Thin mandolin sides are too narrow to glue an arched plate to, so a strip is needed inside each edge of the rim. Four positions have the same shape, mirrored: top and back edge, bass and treble half.

- It lies against the side's inner face: tangent arcs of radius 112.8 mm, 131.8 mm over 114.5°, then 192.2 mm curving the other way.
- It runs from the tail block's end, 16° round from the tail's middle, to the neck block's end, 10° of arc before the rim stops.
- One face is level with the rim's edge and takes the plate. At the widest point the plate is flat for 7 mm inward from the side.
- The top's edge rests on this strip alone between the blocks. The bridge presses the top with up to 235 N.
- The rim is 36 mm high. The strip is hidden inside the body.
- 8,000 a year.

One plain section can serve all four places: a strip that is the same on both faces can be turned over for the other half. So I make a single part, 5 mm thick and 8 mm high, about 334 mm long on its outer face.

The 5 mm is the plate's glue width and stays within the 7 mm flat. Two strips carry the top: 235 N / (2 × 334 mm) = 0.35 N/mm, or 0.07 MPa over 5 mm. The 8 mm height gives more glue area on the thin side than on the plate.

It is mahogany, bent with steam. At the tail arc the outer fibres would stretch by 2.5 / 110 = 2.3 %, and even steamed wood tears at about 1 to 2 %. So it must be bent hot and wet on a form, with a steel strap and end stops on its outer face, which make the wood shorten inside instead. It stays unvarnished, since nobody sees it and half of its surface is glued.

The part in OpenSCAD (millimetres):

```openscad
// Lining.

$fn = 360;

TAIL_R = 115;
TAIL_A = 24;
BOUT_R = 134;
BOUT_A = 114.5;
WAIST_R = 190;
WAIST_A = 26.5;
SIDE_T = 2.2;
LINING_T = 5;
LINING_H = 8;
TAIL_BLOCK_A = 16;
NECK_BLOCK_A = 10;  // degrees of rim

// Unit vector at an angle from -y, counterclockwise.
function spoke(angle) = [sin(angle), -cos(angle)];

// Points along an arc, without its start.
function arc(centre, r, from, to) =
    let (n = ceil(abs(to - from) * $fn / 360))
    [for (i = [1:n]) centre + r * spoke(from + (to - from) * i / n)];

// The treble half of the rim, less skip degrees at the tail and stop degrees at the neck.
function rim_points(inset, skip = 0, stop = 0) =
    let (
        bout_end = TAIL_A + BOUT_A,
        tail_c = [0, TAIL_R],
        bout_c = tail_c + (TAIL_R - BOUT_R) * spoke(TAIL_A),
        waist_c = bout_c + (BOUT_R + WAIST_R) * spoke(bout_end)
    )
    concat(
        [tail_c + (TAIL_R - inset) * spoke(skip)],
        arc(tail_c, TAIL_R - inset, skip, TAIL_A),
        arc(bout_c, BOUT_R - inset, TAIL_A, bout_end),
        // negative when the arc turns clockwise
        arc(waist_c, -(WAIST_R + inset), bout_end, bout_end + stop - WAIST_A)
    );

module rim_band(outer, inner, skip = 0, stop = 0) {
    a = rim_points(outer, skip, stop);
    b = rim_points(inner, skip, stop);
    polygon(concat(a, [for (i = [len(b) - 1:-1:0]) b[i]]));
}

module lining() {
    translate([0, 0, -LINING_H])
        linear_extrude(height = LINING_H)
            rim_band(SIDE_T, SIDE_T + LINING_T, TAIL_BLOCK_A, NECK_BLOCK_A);
}

lining();
```
